- A finger lever that turns a carburettor's choke for cold starting.
- Datum: the choke shaft's axis, vertical; heights from the lower end of its flats.
- Shaft: 5 mm diameter, with two flats 3.5 mm apart from height 0 to 12. It is full round above, and an M3 stud with a nut lies below.
- Swing: 70 degrees, from 15 degrees off straight outward toward the rear.
- An air filter cover hangs above, with its underside at height 7.6. It begins 14 mm outward from the shaft, and reaches 57 mm outward and 53 mm rearward; nearer the shaft, the filter's box stays above height 12.6. The finger must get at the lever beyond the cover at both ends of the swing.
- Finger force up to 10 N.
- Petrol splashes, dust, frost.
- 40,000 a year.

The finger needs something to push beyond the filter cover, so the lever reaches 70 mm from the shaft. It stands about 11 mm proud of the cover's side when open, and about 17 mm proud of its rear when shut.

PA6-GF30 resists petrol and moulds the lever in one shot, with a simple two-part mould. The arm is 8 mm wide and 5 mm thick, and passes 2.6 mm under the cover. It widens to a 13 x 24 mm finger pad with a rounded edge. At 10 N the arm's root carries about 520 N·mm / 53 mm³ = 10 MPa.

An 11 mm hub, 12 mm high, uses the full length of the shaft's flats. Its socket tapers, which lets the core draw and leaves only about 0.07 mm of play at the nut's end. The nut holds the hub against the shaft's round shoulder.

The part in CadQuery (millimetres):

```python
"""Choke lever."""

import cadquery as cq

choke_hub = 12

arm = (
    cq.Workplane("XY", origin=(0, -27, 0))
    .placeSketch(cq.Sketch().rect(8, 50).vertices().fillet(1))
    .extrude(5, taper=2)
)

paddle = (
    cq.Workplane("XY", origin=(0, -58, 0))
    .placeSketch(cq.Sketch().rect(13, 24).vertices().fillet(3))
    .extrude(5, taper=2)
    .faces(">Z")
    .edges()
    .fillet(1)
)

hub = cq.Workplane("XY").circle(11 / 2).extrude(choke_hub, taper=1)

# double-D bore, narrowing downwards from the top of the hub
top = cq.Workplane("XY", origin=(0, 0, choke_hub))
bore = (
    top.circle(5.3 / 2)
    .extrude(-choke_hub, taper=0.55)
    .intersect(top.rect(6, 3.8).extrude(-choke_hub, taper=0.55))
)

result = arm.union(paddle).union(hub).cut(bore)
```
